Two single-acting cylinders raise a stacker's mast. Design the tube between base and gland. Lengths are from its lower end.
- Stroke 1,650. The piston is 70 long and starts at 19; it runs in a 40 mm bore.
- Base: a 39.7 mm spigot enters 16 mm.
- Gland, at the upper end: thread M45 x 1.5 over its first 20 mm, then a 41.95 mm centring nose down to 43 mm, ending at 48 mm. It stops the piston and guides the rod, so it must be true to the bore.
- The piston's seal measures 41.4 mm when free and goes in from the top.
- Relief pressure 175 bar, proof 220 bar, below the piston only.
- A mast rail lies 38 mm from the axis.
- The shop's lathe takes one metre.
- 300 a year.

The lengths add up to 19 + 70 + 1,650 + 48 = 1,787 mm, too long for the lathe. The barrel is therefore sawn from ready-honed S355 tube, and its mouth is cut by tools that are piloted in the bore.

Tube of 50 mm outside has a 5 mm wall. At 220 bar the hoop stress at the bore is 22 x (25² + 20²) / (25² − 20²) = 100 MPa. Behind the thread 2.5 mm remains. With the piston against the gland, 27.6 kN on 373 mm² gives 74 MPa there.

The gland is centred in a 42 mm seat that is ground true to the bore, so the thread only holds it. Seat and thread are wider than the free seal. A cone of 14 degrees a side, 4 mm long, then closes the seal down to the bore without cutting its lip.

The part in FreeCAD (millimetres):

```python
"""Cylinder barrel. Honed tube. The gland's seat is ground true to the bore and is wider than the free seal, which a cone of 14 degrees leads in."""

import FreeCAD as App
import Part
from FreeCAD import Vector

BARREL_D = 50
BORE_D = 40
BARREL_Z = (403, 2190)
GLAND_THREAD = 45
GLAND_LENGTH = 20
GLAND_NOSE = 48


def turn(outside, inside):  # (diameter, z) with z rising
    points = [Vector(d / 2, 0, z) for d, z in (*outside, *reversed(inside))]
    profile = Part.Face(Part.makePolygon([*points, points[0]]))
    return profile.revolve(Vector(0, 0, 0), Vector(0, 0, 1), 360)


BARREL_L = BARREL_Z[1] - BARREL_Z[0]
MOUTH_D, MOUTH_DEPTH, THREAD_DEPTH = GLAND_THREAD - 1.5, 26, GLAND_LENGTH + 2
PILOT_D, PILOT_DEPTH = BORE_D + 2, GLAND_NOSE - 4
GLAND_SEAT = [(BORE_D, BARREL_L - GLAND_NOSE), (PILOT_D, BARREL_L - PILOT_DEPTH), (PILOT_D, BARREL_L - MOUTH_DEPTH - 0.5)]

result = turn([(BARREL_D, 0), (BARREL_D, BARREL_L)],
              [(BORE_D, 0), *GLAND_SEAT, (MOUTH_D, BARREL_L - MOUTH_DEPTH), (MOUTH_D, BARREL_L - THREAD_DEPTH), (GLAND_THREAD, BARREL_L - THREAD_DEPTH), (GLAND_THREAD, BARREL_L)])
Part.show(result)
```
